- 72 a year: three in each crane carriage, one for the motor belt's idler and one for the idler in each arm.
- Carries an idler and sets its belt's tension: the idler's axis must shift sideways, through 10 mm in all.
- Bearings: two, 20 × 32 × 7, 25 over their outer faces; inner rings 23.8 across.
- Seat: a flat face above the bearings with a 6.6 hole, through which the stud is held from above. The idler must turn clear of this face.
- Screws: M6 × 25 through a plate of 12 at the motor belt, and M6 × 35 through 23 of metal in each arm. They reach 13 and 12 into the stud.
- Access for setting: only from below. In the arms it is through an M6 hole in the lid, in line with the seat's hole.
- Load: an arm's belt bends by 18° over its idler, so 2 × 2180 N × sin 9° = 680 N, acting 5 below the bearings' middle.
- Clean room, 20 to 25 °C.

Turning a stud about an off-centre screw is the simplest way to shift an idler, and needs no slide. The stud is turned from 304 bar; the off-centre thread and the slot follow on the mill.

- **Throw:** the M6 thread stands 5 off the journal's axis, which gives the 10 of travel. In a journal of 20 it leaves a wall of 2 beside the thread, so there is hardly room for more.
- **Journal:** it ends 1.5 above the upper bearing and keeps the idler off the seat.
- **Head:** 23 across and 2 thick. It carries the lower inner ring without touching the outer one.
- **Slot:** it runs in the direction of the throw and so crosses the screw's axis. A blade put straight through the lid's hole finds it at every setting.

The belt's 680 N act 19 below the seat and bend the stud there with 13 N m.

The part in FreeCAD (millimetres):

```python
"""Idler stud."""

import math

import FreeCAD as App
import Part
from FreeCAD import Vector

C05 = 0.5
PITCH = {3: 0.5, 4: 0.7, 5: 0.8, 6: 1, 8: 1.25}
TAP_DRILL = {3: 2.5, 4: 3.3, 5: 4.2, 6: 5, 8: 6.8}

PLATE_T = 12
IDLER_BEARING = (20, 32, 7)
SHAFT_PRESS = 0.01
IDLER_W = 25
IDLER_THROW = 5
IDLER_SEAT = 14
IDLER_HEAD = (23, 2)
IDLER_SLOT = (2, 1.5)
MOTOR_IDLER_SCREW = (6, 25)  # diameter, length


def tap(d, length, grip, seat):
    """A blind tapped hole for a screw whose head bears at seat, with the tap drill's run-on."""
    thread = length + math.ceil(1.5 * PITCH[d])
    drilled = thread + math.ceil(2 * PITCH[d])
    top = 1 - grip
    hole = Part.makeCylinder(d / 2, top + thread, seat - Vector(0, 0, thread))
    core = Part.makeCylinder(TAP_DRILL[d] / 2, top + drilled, seat - Vector(0, 0, drilled))
    return hole.fuse(core).removeSplitter()


def eccentric_stud(screw):
    """The roller stands on its head. Turning it by the slot, about its off-centre screw, tensions the belt."""
    journal, head, end = (IDLER_BEARING[0] + SHAFT_PRESS) / 2, IDLER_HEAD[0] / 2, -IDLER_W / 2 - IDLER_HEAD[1]
    stud = Part.makeCylinder(head, IDLER_HEAD[1], Vector(0, 0, end)).multiFuse([
        Part.makeCylinder(journal, IDLER_W / 2 + IDLER_SEAT - C05, Vector(0, 0, -IDLER_W / 2)),
        Part.makeCone(journal, journal - C05, C05, Vector(0, 0, IDLER_SEAT - C05)),
    ]).removeSplitter()

    # The slot runs right across the head
    slot = Part.makeBox(2 * head + 2, IDLER_SLOT[0], IDLER_SLOT[1] + 1,
                        Vector(-head - 1, -IDLER_SLOT[0] / 2, end - 1))
    d, length = screw
    hole = tap(d, length, PLATE_T, Vector(IDLER_THROW, 0, IDLER_SEAT + PLATE_T))
    return stud.cut(slot).cut(hole).removeSplitter()


result = eccentric_stud(MOTOR_IDLER_SCREW)
Part.show(result)
```
